Please design the input shaft of a 30:1 worm reducer, which a motor drives directly. Zero is the wheel's middle, and plus points to the motor.

The bronze wheel has 30 teeth of module 3.15, and its axis is 63 mm away. It suits a right-hand single-start thread with straight 20° flanks in the axial section; leave 0.2 mm of play on this part.

Taper bearing cones, both 18 wide, sit against shoulders: bore 35 from +49, bore 25 from -42. A 35 mm seal lip runs near +77. The motor's face is at +95; its 24 mm shaft is 50 long, with an 8 mm key that needs 27.3 across. Between the bearings the tunnel is 43 mm wide.

At 1,400 rpm it takes 7.5 Nm, with 3.3 kN of thrust either way and 1.2 kN sideways from the wheel. It runs in oil at 75 °C. Build rate is 20,000 a year.

A wheel of 30 x 3.15 = 94.5 mm pitch diameter leaves a worm pitch diameter of 31.5 at 63 mm centres. The tips are then 37.8 mm and the lead 9.90 mm.

The thread slides on bronze all its life, so it must be hard and smooth. I turn the shaft from tempered 31CrMoV9 bar, cut the thread, nitride it, grind journals and bore, and polish the flanks. The thread is full for 30 mm and slopes down over 7.5 mm at each end to 23.5 mm necks. These lie just under the thread's root, so the tool runs out freely.

The motor shaft enters a 24.03 mm bore that ends at +41, 4 mm past the shaft's tip. A 32 mm relief there gives the keyway tool chip room. The weak place is the front journal, where 1.7 mm remains over the keyway's corners. The key's force is small: 7.5 Nm / 12 mm = 625 N.

The part in CadQuery (millimetres):

```python
"""Worm shaft."""

from math import pi, radians, tan
import cadquery as cq

CENTRES = 63
KEY_W = 8
MODULE, TEETH, PRESSURE_ANGLE, BACKLASH = 3.15, 30, 20, 0.2  # the backlash comes off the worm
LEAD, WHEEL_R = pi * MODULE, TEETH * MODULE / 2
WORM_R = CENTRES - WHEEL_R
WORM_TIP_R, WORM_ROOT_R = WORM_R + MODULE, WORM_R - 1.2 * MODULE
FLANK = tan(radians(PRESSURE_ANGLE))
ROOT_W = LEAD / 2 + BACKLASH - 2 * (WORM_R - WORM_ROOT_R) * FLANK
FRONT_BEARING = (35, 62, 18)
REAR_BEARING = (25, 52, 19.25)
CONE_W = 18
JOURNAL_FIT = 0.01
WORM_END, IN_BORE, IN_KEY_TO, IN_KEY_ANGLE = 90, 24.03, 15.3, 54  # 24 F7 for the IEC 90 shaft, 24 j6 x 50
IN_BORE_FLOOR, CHIP_ROOM_D, CHIP_ROOM_W = 41, 32, 3
FRONT_SHOULDER, FRONT_COLLAR, FRONT_NECK, FRONT_COLLAR_D = 49, 38, 29, 41
REAR_SHOULDER, REAR_COLLAR, REAR_NECK, REAR_COLLAR_D = -42, -40.5, -35, 31
THREAD_HALF, THREAD_RAMP, THREAD_TURNS, NECK_D = 15, 7.5, 5, 23.5
GROOVE_AT = LEAD * (IN_KEY_ANGLE - 90) / 360  # where the thread's groove passes the keyway's side
WORM_TAIL = REAR_SHOULDER - CONE_W


def worm_outline():
    """(radius, z) from the tail to the motor end."""
    rear, front = ((bearing[0] + JOURNAL_FIT) / 2 for bearing in (REAR_BEARING, FRONT_BEARING))
    neck, ramp = NECK_D / 2, THREAD_HALF + THREAD_RAMP
    return [(rear - 0.5, WORM_TAIL), (rear, WORM_TAIL + 0.5), (rear, REAR_SHOULDER),
            (REAR_COLLAR_D / 2, REAR_SHOULDER), (REAR_COLLAR_D / 2, REAR_COLLAR), (neck, REAR_NECK), (neck, -ramp),
            (WORM_TIP_R, -THREAD_HALF), (WORM_TIP_R, THREAD_HALF), (neck, ramp), (neck, FRONT_NECK),
            (FRONT_COLLAR_D / 2, FRONT_COLLAR), (FRONT_COLLAR_D / 2, FRONT_SHOULDER), (front, FRONT_SHOULDER),
            (front, WORM_END - 1.5), (front - 0.75, WORM_END)]


def make_worm_shaft():
    helix = cq.Workplane(obj=cq.Wire.makeHelix(LEAD, LEAD / 2, WORM_R))
    over = WORM_TIP_R + 0.5
    mouth = ROOT_W / 2 + (over - WORM_ROOT_R) * FLANK
    groove = (
        cq.Workplane("XZ")
        .polyline([(WORM_ROOT_R, -ROOT_W / 2), (over, -mouth), (over, mouth), (WORM_ROOT_R, ROOT_W / 2)])
        .close()
        .sweep(helix, isFrenet=True)
    )

    r, room = IN_BORE / 2, IN_BORE_FLOOR + CHIP_ROOM_W
    worm = (
        cq.Workplane("XZ")
        .polyline([(0, WORM_TAIL), *worm_outline(), (r + 0.5, WORM_END), (r, WORM_END - 0.5), (r, room),
                   (CHIP_ROOM_D / 2, room), (CHIP_ROOM_D / 2, IN_BORE_FLOOR), (0, IN_BORE_FLOOR)])
        .close()
        .revolve(360, (0, 0, 0), (0, 1, 0))
        .rotate((0, 0, 0), (0, 0, 1), 90)
    )
    for k in range(-THREAD_TURNS, THREAD_TURNS):
        worm = worm.cut(
            groove.rotate((0, 0, 0), (0, 0, 1), 180 * k).translate((0, 0, GROOVE_AT + k * LEAD / 2))
        )
    keyway = cq.Workplane("XY", origin=(0, 0, room)).box(IN_KEY_TO, KEY_W, WORM_END, centered=(False, True, False))
    return worm.cut(keyway)


result = make_worm_shaft()
```
